- Where it works: between a hatch cover and the side wall of a vacuum box, both flat, painted aluminium sheet.
- Datum: the hatch's centre. The wall's opening is 100 x 100 mm with 10 mm corner radii. The cover is 144 x 144 mm with 11 mm corners.
- Eight M5 screws pull the cover on, at the corners and side middles of a 122 mm square. They go into clinch nuts with closed ends, in 6.4 mm holes in the wall, so no air gets into the box along their threads.
- Pressure: 100 mbar below atmosphere inside, drawn and released up to 300 times an hour.
- The hatch is opened for cleaning, and the seal should be used again.
- Indoor air, +5 to +40 °C, dust from cartons.
- 60 a year.

The screws lie inside the sealing face, so air must be stopped between each hole and the opening. A flat frame does this: 5.5 mm holes on the 122 mm square leave 8.25 mm of rubber toward the opening and the same toward the outer edge. The outer corners have an 11 mm radius about the corner screws, which keeps that 8.25 mm all round. The wall's holes are wider, at 6.4 mm, so 7.8 mm of it bears on the wall.

NBR sheet of 2 mm is thick enough to even out paint and slightly uneven sheet. The screws press it by about 0.3 mm. It springs back after opening, where a bead of sealant would have to be renewed. The frame is cut from sheet by laser; at 60 a year a moulded profile would need a tool for no gain.

The model, in OpenSCAD:

```openscad
// Cover gasket.

$fn = 96;

HATCH = 144;
HATCH_SCREWS = 122;
HATCH_OPEN = 100;
GASKET_T = 2;
SCREW_CLEAR = 5.5;
HATCH_HOLES = [for (a = [-1, 0, 1], b = [-1, 0, 1]) if (a != 0 || b != 0) [a, b] * HATCH_SCREWS / 2];

module rounded_square(size, r) {
    offset(r) square(size - 2 * r, center = true);
}

module hatch_outline() {
    difference() {
        rounded_square(HATCH, 11);
        for (p = HATCH_HOLES)
            translate(p) circle(d = SCREW_CLEAR);
    }
}

linear_extrude(GASKET_T)
    difference() {
        hatch_outline();
        rounded_square(HATCH_OPEN, 10);
    }
```
